The upper eye of a spring damper needs a fixed point standing out from a rover's side plate. From the plate's outer face, on the post's axis, the 9.6 mm wide eye is centred at 46 mm and turns on a shoulder screw with an 8 mm shoulder, 16 mm long, and an M6 thread of 11 mm. The damper's flat top begins 29 mm from the plate and lies only 12 mm below the axis. The plate offers one countersunk M8 hole. The spring pushes up with 550 N at full travel, and the damper's bump rubber, squeezed over the last 6 mm, adds its own force to that. The rover works outdoors, and 240 posts are needed a year.

The load hangs off the end, so the post is wide at the plate and slim at the damper. I turn it from 303 stainless, which needs no coating. The foot is 30 mm across: 550 N x 46 mm = 25 N m, which pulls on the single M8 screw with about 25,300 / 15 = 1.7 kN. That is the spring alone: each 100 N that the bump rubber adds at the eye pulls with another 100 x 46 / 15 = 0.3 kN. I still need the rubber's force at full travel from the damper's maker before the screw's tightening torque is set.

From there it tapers to 16 mm, reached 27 mm out. That clears the damper's top by 4 mm, where a straight 30 mm bar would hit it.

The end has an 8.03 mm socket, 6 mm deep, ahead of the M6 thread. The screw's shoulder sits in it, so the thread takes no bending. The remaining 10 mm of shoulder gives the eye 0.4 mm of side play. At 41 mm, the post ends just short of the eye.

The part in CadQuery (millimetres):

```python
"""Shock post."""

import cadquery as cq

PITCH = {3: 0.5, 4: 0.7, 5: 0.8, 6: 1, 8: 1.25, 16: 1.5, 18: 1}
POST_TAPS = (14, 13)
TUB_W = 238
SIDE_T = 8
ARM_X, ARM_W = 140, 28
PIN_D = 8
PIN_BORE, PIN_SUNK = PIN_D + 0.03, 6  # the shoulder is sunk, so that the thread takes no bending
POST_L = ARM_X + ARM_W - TUB_W / 2 - SIDE_T
POST_D = (30, 16)


def revolved(profile):
    """A round body about z from its (radius, z) section."""
    return cq.Workplane("XZ").polyline(profile).close().revolve(360, (0, 0, 0), (0, 1, 0))


def drill_depth(d, depth):
    """The tap drill goes three pitches past the thread."""
    return depth + 3 * PITCH[d]


def tapped(d, depth):
    """A blind tapped hole from z = 0 down: the thread at its major diameter, then the tap drill's hole."""
    core = (d - PITCH[d]) / 2
    return revolved([(0, 0), (d / 2, 0), (d / 2, -depth), (core, -depth), (core, -drill_depth(d, depth)), (0, -drill_depth(d, depth))])


def solid_round(profile):
    return revolved([(0, profile[0][1]), *profile, (0, profile[-1][1])])


def post_profile():
    foot, tip = POST_D[0] / 2, POST_D[1] / 2
    return [(foot, 0), (foot, 6), (tip, POST_L - 14), (tip, POST_L - 0.5), (tip - 0.5, POST_L)]


post = (
    solid_round(post_profile())
    .cut(tapped(8, POST_TAPS[0]).rotate((0, 0, 0), (1, 0, 0), 180))
    .cut(tapped(6, POST_TAPS[1]).translate((0, 0, POST_L - PIN_SUNK)))
    .cut(cq.Workplane("XY", origin=(0, 0, POST_L - PIN_SUNK)).circle(PIN_BORE / 2).extrude(PIN_SUNK))
    .cut(cq.Workplane("XY").circle((6 - PITCH[6]) / 2).extrude(POST_L))
)

result = post
```
